A robotic pool cleaner needs a lid over each of its two filters, 24,000 a year, closing an opening in a domed shell of about 210 mm radius; the opening is some 140 mm down the slope and widens from about 270 mm at the top to 340 mm at the bottom. Measured down the slope from the two screws of a finger cup, which stand 52 mm apart, a sliding latch 35.4 mm wide and 11.7 mm long starts at 10 mm and moves 4 mm, and a hinge arm is held by screws at 76 and 92 mm, 70 mm apart, on a face 26 mm deeper than the cup's. The latch's bolt has its top 3.6 mm above the cup's screw face. The cup's rim meets the lid round the finger opening in a plane that falls 16.7 degrees toward the lower end, and lies 2 mm above the screw face at 31 mm down the slope. The lid rests on a ledge round the shell's opening, about 5 mm wide and 1.8 mm under the dome's face. The lid swings 90 degrees, lives in sun and chlorinated water, and is sucked inward by up to 6 kPa when the filters are full, without letting water past.

The lid is seen, stands in the sun and has bosses of several heights underneath, so I mould it in ASA with a 2.5 mm wall that follows the dome. It leaves the mould square to the slope, at 28 degrees to the upright. Latch slot, finger opening and screw bosses all point that way, so no side core is needed.

The latch slot is 36 mm wide and 15.7 mm long: the latch plus 0.3 mm a side, and its length plus the 4 mm of travel. A rim under the slot reaches down to the bolt, to shut it against the pump's suction, but laps it on the upper side only: the bolt is no wider than the latch and ends 0.3 mm short of the slot's lower end, so a slit of 0.3 mm stays open on the other three sides. The bolt covers the slot's round corners, so that is some 12 mm2, and lets at least 1.5 litres a minute past at 6 kPa. The lid therefore misses the need to let no water past. Two ribs stand over the latch.

I cannot mend this in the lid alone. A smaller slot does not take the latch that the brief gives, and a bolt made longer to lap the rim would strike the finger cup as the latch opens. The cure changes three pieces together:

- Latch: the part that stands in the slot becomes 32.4 mm wide and 10.2 mm long, shortened at the lower end, with corners of 4.9 mm. Its hollow shrinks by as much, with corners of 2.5 mm, so that the walls stay 2.3 mm thick. The bolt stays as it is.
- Lid: the slot becomes 33 mm wide and 14.2 mm long, with corners of 5 mm. The rim then laps the bolt by 1.2 mm at the sides and the lower end, and still by 0.9 mm at one side when the latch lies over to the other.
- Cup: the lap alone does not shut the slot, for the suction pushes the bolt down onto the cup's tray with about 3 N, and so leaves 0.3 mm open under the rim. A stainless leaf spring, let into the tray under each side of the bolt, must hold it up against the rim, with 5 N between the two. Their middles belong 17 mm down the slope from the cup's screws, halfway along the slot, so that the bolt does not tip. The latch's own spring must overcome the 2 N or so of drag that this adds.

As the brief fixes the latch's size, I put the choice to the lead engineer: whether the latch may change in this way. It must be made before the lid's mould is ordered. Until then the slot stays at the size that takes the present latch.

Six bosses take 2.9 mm screws, two for the cup and four for the hinge arm. The finger opening has a bevel 4 mm wide and 2 mm deep, and the outer edge is rounded by 1 mm. A shallow wing-shaped hollow, about 3 mm deep, runs below the opening and up on both sides of it.

The part in CadQuery (millimetres):

```python
"""Lid. x runs down its slope and z outward, from an origin on the dome's cross axis; the finger cup's two screws are at x = -14, on a face at z = 206."""

import math
import cadquery as cq

WALL = 2.5  # of the outer mouldings
DRAFT = 0.6  # degrees
PLAY = 0.3  # between mouldings that move
BOTH = (1, -1)
S29 = (2.3, 3.2, 6.2)
DOME_Z, CROWN_R = 90, 1150
DOME = [(0, 220.5), (10, 219.6), (20, 217.2), (30, 214.2), (40, 209.9), (50, 207.1), (60, 205.7), (70, 205.7), (80, 207.3), (90, 210), (100, 213)]  # (degrees from upright, radius)
LID_PROUD = 1
LID_EDGE_R = 1
LID_TILT = 28  # the line in which the lid leaves its mould, and square to which the latch slides
LID_EDGE = [(16.9, 0), (13.9, 136), (33, 160), (54, 170), (57, 0)]
WING_RIM = [(43.6, 0), (39, 45), (27, 63), (36, 113), (47, 148), (50.3, 0)]
WING_FLOOR = [(45.6, 0), (40.6, 52), (31.5, 71), (38, 107), (45.3, 127), (47.9, 0)]
WING_DEEP = 3
FINGER, FINGER_BEVEL = [(32.8, 0), (36, 42), (42.3, 0)], (4, 2)  # the opening for the fingers; width and depth of its bevel
LATCH_X, LATCH_L, LATCH_W, LATCH_TRAVEL = -4, 11.7, 35.4, 4
TRAY_Z = 206
BOLT_TOP = 209.6
TRAY_SCREWS = [(-14, s * 26) for s in BOTH]
FOOT_X = (57.5, 83.5)
FOOT_Z = 180
FOOT_SCREWS = [(x, s * 35) for x in (62, 78) for s in BOTH]
LID_FRAME = cq.Location((0, 0, DOME_Z), (0, 1, 0), LID_TILT)


def slope(degrees):
    return math.tan(math.radians(degrees))


def pin(d, z0, z1, draft=DRAFT):
    """A round peg or core pin, d across at z0 and drafted toward z1."""
    high = z1 - z0
    return cq.Solid.makeCone(d / 2, d / 2 - high * slope(draft), high, cq.Vector(0, 0, z0), cq.Vector(0, 0, 1))


def pilot(screw, z0, z1):
    """The cored hole in which a screw cuts its thread, with its mouth at z0."""
    return pin(screw[0] + 0.15, z0, z1)


def tapered(x0, x1, y0, y1, z0, z1, r=0, draft=DRAFT):
    """A block with corner radius r, of this size at z0 and drafted toward z1."""
    def section(e):
        sketch = cq.Sketch().rect(abs(x1 - x0) - 2 * e, abs(y1 - y0) - 2 * e)
        return sketch.vertices().fillet(r - e) if r else sketch

    high = z1 - z0
    return (
        cq.Workplane("XY", origin=((x0 + x1) / 2, (y0 + y1) / 2, z0))
        .placeSketch(section(0), section(high * slope(draft)).moved(cq.Location((0, 0, high))))
        .loft(ruled=True)
        .val()
    )


def rounded(wire, r):
    """A flat outline with all its corners rounded."""
    face = cq.Face.makeFromWires(wire)
    return face.fillet2D(r, face.Vertices()).outerWire()


def on_dome(angle, y, depth=0.0):
    k = min(int(abs(angle) // 10), len(DOME) - 2)
    r = DOME[k][1] + (DOME[k + 1][1] - DOME[k][1]) * (abs(angle) / 10 - k) - y * y / (2 * CROWN_R) - depth
    return cq.Vector(r * math.sin(math.radians(angle)), y, DOME_Z + r * math.cos(math.radians(angle)))


def dome(depth):
    """All that lies deeper than this under the dome's face."""
    angles = [-a for a, _ in DOME[:0:-1]] + [a for a, _ in DOME]
    sections = []
    for y in (-240, 0, 240):
        points = [on_dome(a, y, depth) for a in angles]
        sections.append(cq.Wire.assembleEdges([cq.Edge.makeSpline(points, parameters=angles), cq.Edge.makeLine(points[-1], points[0])]))
    return cq.Solid.makeLoft(sections)


def on_lid(angle, y, depth=0.0):
    return cq.Vector((LID_FRAME.inverse * cq.Location(on_dome(angle, y, depth - LID_PROUD))).toTuple()[0])


def lid_dome(depth):
    return dome(depth - LID_PROUD).moved(LID_FRAME.inverse)


def lid_body(depth):
    """The dome under a lid's face, with the wing-shaped hollow."""
    def wing(spots, under, level=None):
        points = [on_lid(*spot, under + depth) for spot in spots]
        a, b, c, d, e, f = (p if level is None else cq.Vector(p.x, p.y, level) for p in points)
        m = lambda p: cq.Vector(p.x, -p.y, p.z)
        runs = [(m(c), m(b), a, b, c), (c, d, e), (e, f, m(e)), (m(e), m(d), m(c))]
        return cq.Wire.assembleEdges([cq.Edge.makeSpline(list(run), parameters=list(range(len(run)))) for run in runs])

    hollow = cq.Solid.makeLoft([wing(WING_FLOOR, 0, 160), wing(WING_FLOOR, WING_DEEP + 0.9), wing(WING_RIM, -0.6), wing(WING_RIM, 0, 235)], True)
    return cq.Workplane(obj=lid_dome(depth)).cut(cq.Workplane(obj=hollow).cut(lid_dome(depth + WING_DEEP)))


def finger_outline(grow, level):
    upper, tip, lower = (on_lid(*spot) for spot in FINGER)
    lens = (
        cq.Workplane("XY", origin=(0, 0, level))
        .moveTo(tip.x, tip.y)
        .threePointArc((upper.x, 0), (tip.x, -tip.y))
        .threePointArc((lower.x, 0), (tip.x, tip.y))
        .close()
        .val()
    )
    lens = rounded(lens, 4)
    return lens.offset2D(grow)[0] if grow else lens


def finger_plug(grow, deep, draft):
    """The finger opening's shape from z = 222 down, drafted toward its lower end."""
    return cq.Solid.makeLoft([finger_outline(grow, 222), finger_outline(grow - deep * slope(draft), 222 - deep)])


def cup_joint():
    """All that lies under the face in which a lid meets its finger cup."""
    return cq.Workplane(cq.Plane(cq.Location((17, 0, 208), (0, 1, 0), 16.7))).rect(300, 200).extrude(-80)


def latch_slot(grow, draft):
    half = LATCH_W / 2 + PLAY + grow
    return tapered(LATCH_X - grow, LATCH_X + LATCH_L + LATCH_TRAVEL + grow, -half, half, BOLT_TOP + 0.1, 222, r=5.8 + grow, draft=draft)


def outer_face(body):
    return max((f for f in body.val().Faces() if f.normalAt().z > 0.5), key=lambda f: f.Area())


top, corner, side, foot, low = (on_lid(*spot, WALL) for spot in LID_EDGE)
flat = lambda p, s=1: (p.x, s * p.y)

collar = cq.Workplane(obj=finger_plug(2, 28, DRAFT)).cut(cup_joint())

fittings = [pin(S29[2], TRAY_Z, 222, -DRAFT).moved(cq.Location((x, y, 0))) for x, y in TRAY_SCREWS]
fittings += [pin(S29[2], FOOT_Z, 200, -DRAFT).moved(cq.Location((x, y, 0))) for x, y in FOOT_SCREWS]
fittings += [tapered(-31, -8, s * 11, s * 12.5, BOLT_TOP + 0.2, 222, draft=-DRAFT) for s in BOTH]  # ribs over the latch
fittings.append(latch_slot(1.5, -DRAFT))  # a rim that ends 0.1 above the bolt; it laps the bolt on the upper side only
room = cq.Workplane(obj=lid_body(WALL).val().cut(*fittings, collar.val()).clean())

outline = (
    cq.Workplane("XY", origin=(0, 0, 150))
    .moveTo(*flat(corner, -1))
    .threePointArc(flat(top), flat(corner))
    .threePointArc(flat(side), flat(foot))
    .threePointArc(flat(low), flat(foot, -1))
    .threePointArc(flat(side, -1), flat(corner, -1))
    .close()
    .val()
)
lid = cq.Workplane(obj=rounded(outline, 7)).toPending().extrude(80).intersect(lid_body(0))
lid = lid.newObject(outer_face(lid).outerWire().Edges()).fillet(LID_EDGE_R)
lid = lid.cut(room).cut(finger_plug(0, 30, -DRAFT))

# the first length of a chamfer is laid off on the first face that holds the edge
face = outer_face(lid)
mouth = min(face.innerWires(), key=lambda w: w.Length()).Edges()
first = next(f for f in lid.val().Faces() if any(e.isSame(mouth[0]) for e in f.Edges()))
bevel = FINGER_BEVEL if first.isSame(face) else FINGER_BEVEL[::-1]
lid = lid.newObject(mouth).chamfer(*bevel)

lid = lid.cut(latch_slot(0, DRAFT))
lid = lid.cut(cq.Workplane("XY", origin=(0, 0, TRAY_Z - 1)).pushPoints(TRAY_SCREWS).circle(S29[0] / 2).extrude(9))
for x, y in FOOT_SCREWS:
    lid = lid.cut(pilot(S29, FOOT_Z, FOOT_Z + 6 + (FOOT_X[1] - x) / 3).moved(cq.Location((x, y, 0))))

result = lid
```
